A carton gripper moves among people, and its metal plates have hard edges at hand height. This piece surrounds them. Datum: centre of the top plate's upper face, z up.

- Top plate: 326 x 146 x 4 mm with 35 mm corners; the piece goes on from below and is held by this plate alone
- Suction unit beneath: 264 x 104 mm, down to z = -41.5
- Suction cups below that cover 250 x 110 mm and reach z = -69.5; they must be free to touch the carton first and to fold
- Screws and cups are reached from below
- The plate's upper face stays open for hoses and the robot's flange
- Outside no larger than 410 x 210 mm, to work beside stacked cartons
- It should add little to the robot's payload
- 3,000 a year; wiped clean of dust

People may touch this from any side, so the padding has to be thick where the metal is hard. I make it a closed frame of moulded foam. The mould gives it a skin, which wipes clean, where cut foam would hold dust.

The frame is 366 x 186 mm outside with 55 mm corners, which puts nearly 20 mm of foam in front of the plate's edge. Below the plate the wall is 30 mm thick and leaves an opening of 306 x 126 mm. The suction unit keeps at least 10 mm of air all round, and the cups hang 28 mm below the foam.

The plate lies in a rebate on a ledge about 10 mm wide, which is the glue face. Round it the foam rises above the metal, in a wave with its crests 8 mm high, and its outer top edge is rounded.

The mould parts at the underside. Outside and opening have 1° of draft, the rebate 2°.

The part in FreeCAD (millimetres):

```python
"""Bumper."""

import math

import FreeCAD as App
import Part
from FreeCAD import Vector

BUMPER, BUMPER_CORNER, BUMPER_WALL, BUMPER_LOW = (366, 186), 55, 30, -41.5
BUMPER_CREST = ((0, 2), (100, 8), (190, 0))  # height of its wavy top along its length
CARRIER, CARRIER_CORNER = (326, 146, 4), 35


def rounded_rectangle(length, width, corner, z):
    x, y, r = length / 2 - corner, width / 2 - corner, corner
    up = Vector(0, 0, 1)
    return Part.Wire([
        Part.makeCircle(r, Vector(x, y, z), up, 0, 90),
        Part.makeLine(Vector(x, y + r, z), Vector(-x, y + r, z)),
        Part.makeCircle(r, Vector(-x, y, z), up, 90, 180),
        Part.makeLine(Vector(-x - r, y, z), Vector(-x - r, -y, z)),
        Part.makeCircle(r, Vector(-x, -y, z), up, 180, 270),
        Part.makeLine(Vector(-x, -y - r, z), Vector(x, -y - r, z)),
        Part.makeCircle(r, Vector(x, -y, z), up, 270, 360),
        Part.makeLine(Vector(x + r, -y, z), Vector(x + r, y, z)),
    ])


def tapered_block(length, width, corner, z, height, taper):
    """A rounded block that narrows upwards by the taper angle on each side."""
    inset = height * math.tan(math.radians(taper))
    bottom = rounded_rectangle(length, width, corner, z)
    top = rounded_rectangle(length - 2 * inset, width - 2 * inset, corner - inset, z + height)
    return Part.makeLoft([bottom, top], True, True)


def bumper_outside():
    crest = [*[(-x, z) for x, z in BUMPER_CREST[:0:-1]], *BUMPER_CREST]
    block = tapered_block(*BUMPER, BUMPER_CORNER, BUMPER_LOW, 15 - BUMPER_LOW, 1)
    points = [Vector(x, BUMPER[1], z) for x, z in crest]
    spline = Part.BSplineCurve()
    spline.interpolate(points)
    sides = Part.makePolygon([
        points[-1],
        Vector(crest[-1][0], BUMPER[1], 20),
        Vector(crest[0][0], BUMPER[1], 20),
        points[0],
    ])
    profile = Part.Face(Part.Wire([spline.toShape(), *sides.Edges]))
    block = block.cut(profile.extrude(Vector(0, -2 * BUMPER[1], 0)))
    top = max(block.Faces, key=lambda f: f.CenterOfMass.z)
    return block.makeFillet(3, top.Edges)


def bumper_rooms():
    """The opening round the suction unit, and above it the rebate that the top plate lies in."""
    opening = tapered_block(
        BUMPER[0] - 2 * BUMPER_WALL,
        BUMPER[1] - 2 * BUMPER_WALL,
        BUMPER_CORNER - BUMPER_WALL,
        BUMPER_LOW,
        -BUMPER_LOW - CARRIER[2],
        1,
    )
    rebate = tapered_block(CARRIER[0] + 0.4, CARRIER[1] + 0.4, CARRIER_CORNER, -CARRIER[2], 20, -2)
    return opening, rebate


result = bumper_outside()
for room in bumper_rooms():
    result = result.cut(room)

Part.show(result)
```
